This part closes a gripper's air cylinder and sits against the robot adapter. Take the axis and the housing's underside as datum, z up.

The bore is 45 mm, sealed by an O-ring 44.17×1.78 in a housing gland 47.8 across, up to z2.1. The piston must stop with its Ø44.7 rim at z4; its hub, Ø24 flaring at 45° to Ø33.4, reaches down to z−0.7. Opening air enters through a 2 mm hole at 15°, centred on z4, and must get under the resting piston.

The housing has M3 threads at r27.5 (30°±33/76/104/157), M6 at r28 (30°, 150°, 270°), 4 mm dowels at r28 (120°, 300°) and 2.5 mm air passages at r27.3 (15°, 45°). Round each passage an O-ring 3×1 lies in a housing seat 5 mm wide and 0.75 mm deep, and seals against this part. The adapter may feed air there, or the feeds are plugged; it centres on a 40 mm spigot under 1.5 high. Cables or a bracket pass at 90°, 210° and 330°, 6 wide, from r25 outward.

Pressure reaches 8 bar. Quantity: 1,500 a year.

Nearly every face is round, so I turn the cover from 7075 bar, then notch and drill it on the mill and anodise it.

The flange is 4.5 mm thick. A 44.88 mm spigot rises 4 mm into the bore, carries the O-ring and stops the piston on its rim. Inside the rim a dish 1 mm deep spreads the air, and a 4 mm notch at 15° connects it to the inlet while the piston rests on the spigot.

A hollow in the dish clears the hub by 0.3 mm. With the 1.5 mm centring recess on the other side, 2 mm of floor is left over 26 mm. At 8 bar it sees about 0.75 × 0.8 × 13² / 2² = 25 MPa.

The dowel holes are opened to 4.5 mm, so that the dowels locate the housing and not the cover. Each air feed has an M3 thread for a plug and a 7 mm seat for an O-ring against the adapter.

The model, in build123d:

```python
"""Bottom cover. z counts up from its outer face, so the housing's underside is at z = 4.5 (COVER_T)."""

from collections import namedtuple
from math import radians, tan
from build123d import *

Tapped = namedtuple("Tapped", "d pitch core thread drilled")
DRILL_POINT = 140
MOUTH = 0.2  # chamfer at the mouth of a hole
EDGE = 0.3  # chamfer on small edges, and lead-in
BODY_D = 64
BODY_R = BODY_D / 2
JAW_ANGLES = (90, 210, 330)
LAND = 60  # from a jaw to the middle of the land beside it
LAND_ANGLES = tuple((a + LAND) % 360 for a in JAW_ANGLES)
BORE_D = 45
SEAL_LEAD_L, SEAL_LEAD_W = 0.6, 0.35  # lead-in on the spigot
COVER_T = 4.5
COVER_EDGE = 0.4
SPIGOT_D, SPIGOT_H = BORE_D - 0.12, 4  # 0.07 of play once both are anodised
DISH_D, DISH_DEPTH, AIR_NOTCH_W = 40, 1, 4  # let the air under the piston
HOLLOW_D, HOLLOW_DEPTH = 26, 4  # in the dish, for the piston's hub
CENTRING_D, CENTRING_DEPTH = 40, 1.5
Sunk = namedtuple("Sunk", "d length head key")
COVER_SCREW = Sunk(3, 10, 6.72, 2)  # ISO 10642
BOLT_R = 28
BOLT_CLEAR_D = 6.4
DOWEL_ANGLES = (120, 300)
DOWEL_CLEAR_D = 4.5
PORT_SIDE = 30
PORT_SPREAD = 15
PORT_A, PORT_B = PORT_ANGLES = (PORT_SIDE - PORT_SPREAD, PORT_SIDE + PORT_SPREAD)
FEED_R = 27.3  # risers, and hose-free feeds in the mounting face
FEED_SEAT_D = 7
FEED_SEAT_DEPTH = 1.15
FEED_TAP = Tapped(3, 0.5, 2.5, COVER_T - FEED_SEAT_DEPTH, COVER_T - FEED_SEAT_DEPTH)
COVER_SCREW_R, COVER_HOLE_D, COVER_SINK = 27.5, 3.4, 0.1
COVER_SCREW_ANGLES = sorted((PORT_SIDE + s * a) % 360 for a in (33, 76, 104, 157) for s in (1, -1))
NOTCH_W = 6
SWITCH_R = 28
BELOW = (Align.CENTER, Align.CENTER, Align.MAX)
ABOVE = (Align.CENTER, Align.CENTER, Align.MIN)
OUTWARD = (Align.MIN, Align.CENTER, Align.MIN)
CUT = Mode.SUBTRACT


def from_above(angle, r, z):
    """A place at that angle and radius, facing up."""
    return Rot(0, 0, angle) * Pos(r, 0, z)


def from_below(angle, r, z=0):
    """A place at that angle and radius, facing down."""
    return from_above(angle, r, z) * Rot(180, 0, 0)


def bore(d, depth, point=False):
    """A hole at each current location, with a flat floor or the drill's point."""
    Cylinder(d / 2, depth, align=BELOW, mode=CUT)
    if point:
        with Locations((0, 0, -depth)):
            Cone(0, d / 2, d / 2 / tan(radians(DRILL_POINT / 2)), align=BELOW, mode=CUT)


def countersink(d):
    """A 90 degree cone of that diameter at each current location."""
    Cone(0, d / 2, d / 2, align=BELOW, mode=CUT)


def tapped_hole(tap, mouth=MOUTH):
    """A tapped hole at each current location."""
    if tap.drilled > tap.thread:
        bore(tap.core, tap.drilled, point=True)
    bore(tap.d, tap.thread)
    if mouth:
        countersink(tap.d + 2 * mouth)


top, r = COVER_T + SPIGOT_H, SPIGOT_D / 2
dish = top - DISH_DEPTH
with BuildPart() as cover:
    with BuildSketch(Plane.XZ):
        Polygon((0, CENTRING_DEPTH), (CENTRING_D / 2, CENTRING_DEPTH), (CENTRING_D / 2, EDGE), (CENTRING_D / 2 + EDGE, 0),
                (BODY_R - COVER_EDGE, 0), (BODY_R, COVER_EDGE), (BODY_R, COVER_T - COVER_EDGE), (BODY_R - COVER_EDGE, COVER_T),
                (r, COVER_T), (r, top - SEAL_LEAD_L), (r - SEAL_LEAD_W, top), (DISH_D / 2, top),
                (DISH_D / 2, dish), (HOLLOW_D / 2 + HOLLOW_DEPTH, dish), (HOLLOW_D / 2, dish - HOLLOW_DEPTH), (0, dish - HOLLOW_DEPTH), align=None)
    revolve(axis=Axis.Z)
    with Locations(from_above(PORT_A, 0, dish)):
        Box(BODY_R, AIR_NOTCH_W, DISH_DEPTH, align=OUTWARD, mode=CUT)

    # Cable notches
    with BuildSketch():
        with PolarLocations(SWITCH_R + NOTCH_W / 2, 3, JAW_ANGLES[0]):
            SlotCenterToCenter(NOTCH_W, NOTCH_W)
    extrude(amount=COVER_T, mode=CUT)

    # Holes for screws, bolts, dowels and air feeds
    with Locations(*[from_below(a, COVER_SCREW_R) for a in COVER_SCREW_ANGLES]):
        bore(COVER_HOLE_D, COVER_T)
        countersink(COVER_SCREW.head + 2 * COVER_SINK)
    with Locations(*[from_below(a, BOLT_R) for a in LAND_ANGLES]):
        bore(BOLT_CLEAR_D, COVER_T)
    with Locations(*[from_below(a, BOLT_R) for a in DOWEL_ANGLES]):
        bore(DOWEL_CLEAR_D, COVER_T)
    with Locations(*[from_below(a, FEED_R, FEED_SEAT_DEPTH) for a in PORT_ANGLES]):
        Cylinder(FEED_SEAT_D / 2, FEED_SEAT_DEPTH, align=ABOVE, mode=CUT)
        tapped_hole(FEED_TAP)

result = cover.part
```
